A short foam-covered belt runs back round a small toothed roller. Two such rollers turn side by side on a fixed 19.9 mm axle.

Distances are from the robot's middle plane, along the axle.

- The axle's supports stand at 147.5 mm on each side. The rollers need about 3 mm of end play in all.
- Belt: T10, 142 mm wide, centred at 72.5 mm, with a 38° vee guide 6 mm wide and 2.2 mm high.
- 18 teeth; there is no room for more.
- Bearings: two flanged plain bushes in each roller, 23 mm outside and 15 mm long under a 1.5 mm flange.
- A roof plate begins at 145.5 mm. Its top lies 15.9 mm below the axle's centre.
- Load about 500 N, 24 rpm.
- Grit and damp, -10 to 45 °C; 100 a year.

One hundred a year doesn't pay for a mould with 18 teeth and a vee groove, so the roller is printed in PA12. Only the two bush seats are reamed afterwards.

The toothed rim is 141 mm long and 55.4 mm across its tips. That is too large to pass over the roof plate, so the rim stops 2 mm short of it. A boss 28 mm across carries on for 2 mm, up to the plate's edge, so that only the bush's flange lies above the plate. With both flanges each roller takes 146 mm, and two of them leave 3 mm between the supports.

The rim is 1.5 mm thick under the tooth gaps. At each end six 2 mm spokes, 15 mm long, carry a hub for the bush. The load on the bushes is light: 500 / (2 × 20 × 16.5) = 0.8 MPa. The vee groove has 0.6 mm of play.

The model, in CadQuery:

```python
"""Inner roller. The rim's inner end lies on z = 0, 2.5 mm from the robot's middle plane; z points outward."""

import math
import cadquery as cq

LEAD_IN = 0.5
BELT_PITCH = 10
WHEEL_UNDER, GROOVE_MOUTH, GROOVE_FLOOR, GROOVE_H = 0.925, 3.3, 1.7, 3.4  # DIN 7721, form N: the tips lie so far under the pitch circle
GUIDE_W = 6
GUIDE_ANGLE = 38
GUIDE_PLAY = 0.6
SHORT_GUIDE_H = 2.2
ROLLER_TEETH = 18
SEAL_Y = 145
SHORT_Y = SEAL_Y / 2
WHEEL_WALL, SPOKES, SPOKE_T, SPOKE_L = 1.5, 6, 2, 15
INNER_BUSH = (20, 23, 16.5, 30, 1.5)  # bore, outside, length, flange, its thickness
MIDDLE_PLAY = 2
ROLLER_Y, ROLLER_L, ROLLER_BOSS = MIDDLE_PLAY / 2 + INNER_BUSH[4], 141, 2


def polar(radius, degrees):
    return radius * math.cos(math.radians(degrees)), radius * math.sin(math.radians(degrees))


def vee(width, depth):
    """Corners (depth, across) of a belt's guide or of its groove."""
    return [(deep, way * (width / 2 - deep * math.tan(math.radians(GUIDE_ANGLE / 2)))) for deep, way in ((-0.5, -1), (depth, -1), (depth, 1), (-0.5, 1))]


def wheel(teeth, hubs, length, guide_z, guide):
    """A T10 rim with a groove on +x and a vee for the belt's guide; hubs (height, bore) carry it on six spokes."""
    tip = teeth * BELT_PITCH / (2 * math.pi) - WHEEL_UNDER
    floor, vee_depth = tip - GROOVE_H, guide + GUIDE_PLAY
    wide, low, step = math.degrees(GROOVE_MOUTH / tip), math.degrees(GROOVE_FLOOR / floor), 360 / teeth

    rim = cq.Workplane("XY").moveTo(*polar(tip, -wide))
    for a in (k * step for k in range(teeth)):
        rim = (
            rim.lineTo(*polar(floor, a - low))
            .lineTo(*polar(floor, a + low))
            .lineTo(*polar(tip, a + wide))
            .threePointArc(polar(tip, a + step / 2), polar(tip, a + step - wide))
        )
    body = rim.close().circle(floor - WHEEL_WALL).extrude(length)

    for z, bore in hubs:
        # the spokes run from within the hub's wall to within the rim's
        start, end = bore / 2 + WHEEL_WALL, floor - WHEEL_WALL / 2
        hub = (
            cq.Workplane("XY", origin=(0, 0, z))
            .circle(bore / 2 + WHEEL_WALL + 1)
            .circle(bore / 2)
            .extrude(SPOKE_L)
        )
        spokes = (
            cq.Workplane("XY", origin=(0, 0, z))
            .polarArray((start + end) / 2, 0, 360, SPOKES)
            .rect(end - start, SPOKE_T)
            .extrude(SPOKE_L)
        )
        body = body.union(hub.union(spokes))

    groove = (
        cq.Workplane("XZ")
        .polyline([(tip - deep, guide_z + across) for deep, across in vee(GUIDE_W + GUIDE_PLAY, vee_depth)])
        .close()
        .revolve(360, (0, 0, 0), (0, 1, 0))
    )
    return body.cut(groove)


bore = INNER_BUSH[1]
boss = (
    cq.Workplane("XY", origin=(0, 0, ROLLER_L))
    .circle(bore / 2 + WHEEL_WALL + 1)
    .circle(bore / 2)
    .extrude(ROLLER_BOSS)
)

result = (
    wheel(ROLLER_TEETH, [(0, bore), (ROLLER_L - SPOKE_L, bore)], ROLLER_L, SHORT_Y - ROLLER_Y, SHORT_GUIDE_H)
    .union(boss)
    # the lead-ins of the bore
    .faces("<Z or >Z")
    .edges(cq.selectors.RadiusNthSelector(0))
    .chamfer(LEAD_IN)
)
```
